The wheels of our crawler tracks turn on fixed axles. At each end a steel collar of 45 mm diameter, its end chamfered by 1 mm, stops at a flat steel wall, or up to 2 mm short of it, and an M12 screw through the wall holds the axle. That screw must not carry the wheel's load. I want a separate support on the wall that takes it from the collar.

The load always comes from one side. The worst is at the front idler: 85 kN on the wheel, so 43 kN at each end. There the wall is a bar only 50 mm high, the collar reaches it, and the collar's 68 mm flange begins 12 mm off the wall. With the screw out, the wheel must still come away on the side opposite the load. The same piece should serve all 18 wheels of a machine, which makes 2,160 a year. It lives in mud.

A closed ring would take the load but trap the wheel, so I make an open saddle. It is a 10 mm S355 block, 50 mm wide to match the idler's bar, with a 22.5 mm radius cut into one side. It starts 12 mm beside the axle's centre and ends at 38. The arc covers about 115° of the collar, and the axle lifts straight out of the open side.

At 10 mm thick it stays 2 mm clear of the collar's flange. The seat is 38 mm across its mouth, and the collar's chamfer leaves 9 mm of the thickness to bear, so the idler's 43 kN presses with 43,000 / (38 × 9) = 126 MPa. Behind the collar 15.5 mm of metal remain.

Laser cutting gives the outline and the seat together, which suits 2,160 small flat pieces. The saddle is welded on while it bears against a dummy axle, so the real collar touches it from the first day. The two outer corners are rounded by 4 mm.

The model, in CadQuery:

```python
"""Axle saddle. Takes a wheel's load from its collar, so that the axle's screw only holds it in; it is welded on against a dummy axle."""

import cadquery as cq

WHEEL_SEAL = (45, 62, 10)
SADDLE, SADDLE_T = (50, 12, 38), 10  # width, and from where to where it lies beside an axle

width, near, far = SADDLE
result = (
    cq.Workplane("XY", origin=(near, 0, 0))
    .box(far - near, width, SADDLE_T, centered=(False, True, False))
    .edges("|Z and >X")
    .fillet(4)
    .cut(cq.Workplane("XY").circle(WHEEL_SEAL[0] / 2).extrude(SADDLE_T))
)
```
